Four hydraulic hoses from shore plug in over the deck of a dredging crawler. Please design the upright plate that holds their bulkhead couplings.

The datum is the deck surface and the first coupling's axis. The plate is welded to the deck along its foot, and a gusset will back it at each end. Couplings are M22 × 1.5 with lock nuts 30 mm across flats. Their axes are level, 50 mm apart and 31 mm above the deck, so that a spanner fits. The thread can clamp up to 20 mm.

A snagged hose can pull down with 1,000 N on a plug, 65 mm out from the plate's inner face. The plate gets splashed, submerged and knocked. We make 40 machines a year, with one plate each.

The snagged hose sets the thickness. Its 1,000 N acts about 62 mm from the plate's middle, so the foot sees 62 N m. If only one 50 mm pitch of plate resisted, 6.35 mm would reach 184 MPa, just under 304's yield of 205. The next sheet down, 4.76 mm, would reach about 330. The neighbouring plate and the end gussets add margin.

It is a flat laser-cut piece of stainless 304, ready to weld to the deck. The four holes are 22.5 mm for the M22 threads. At 50 mm pitch the nuts' corners, 34.6 mm across, stay 15 mm apart.

The plate runs 34 mm past the outer couplings, 218 mm in all, which leaves room for the gussets beside the couplings' bodies, on the inner face; the nuts sit on the outer one. It stands 51 mm high, 20 mm above the axes, with its upper corners rounded to 6 mm.

CAD program (build123d, mm):

```python
"""Coupler plate, drawn flat in the machine's coordinates: x runs along the deck and y up.

The deck surface is at y = 555 and the first coupling's axis at x = 765; the inner face lies on z = 0.
"""

from build123d import *

T6 = 6.35
FINE22 = (22, 1.5)
DECK_Z = 555
COUPLER_YS = range(765, 916, 50)
COUPLER_Z = 586
COUPLER_ENDS = (COUPLER_YS[0] - 34, COUPLER_YS[-1] + 34)
COUPLER_TOP = COUPLER_Z + 20


def outline(points, plane=Plane.XY):
    """A closed outline; a third number rounds that corner."""
    with BuildSketch(plane) as sketch:
        Polygon(*[p[:2] for p in points], align=None)
        for x, y, *radius in points:
            if radius and radius[0]:
                fillet(sketch.vertices().sort_by_distance((x, y, 0))[0], radius[0])
    face = sketch.sketch.face()
    return face if face.normal_at().dot(plane.z_dir) > 0 else -face


def plate(points, thickness, holes=()):
    """Flat plate on z = 0; holes are (x, y, d)."""
    with BuildPart() as piece:
        extrude(outline(points), thickness)
        for x, y, d in holes:
            with Locations((x, y)):
                Hole(d / 2)
    return piece.part


y0, y1 = COUPLER_ENDS

result = plate([(y0, DECK_Z), (y1, DECK_Z), (y1, COUPLER_TOP, 6), (y0, COUPLER_TOP, 6)], T6, [(y, COUPLER_Z, FINE22[0] + 0.5) for y in COUPLER_YS])
```
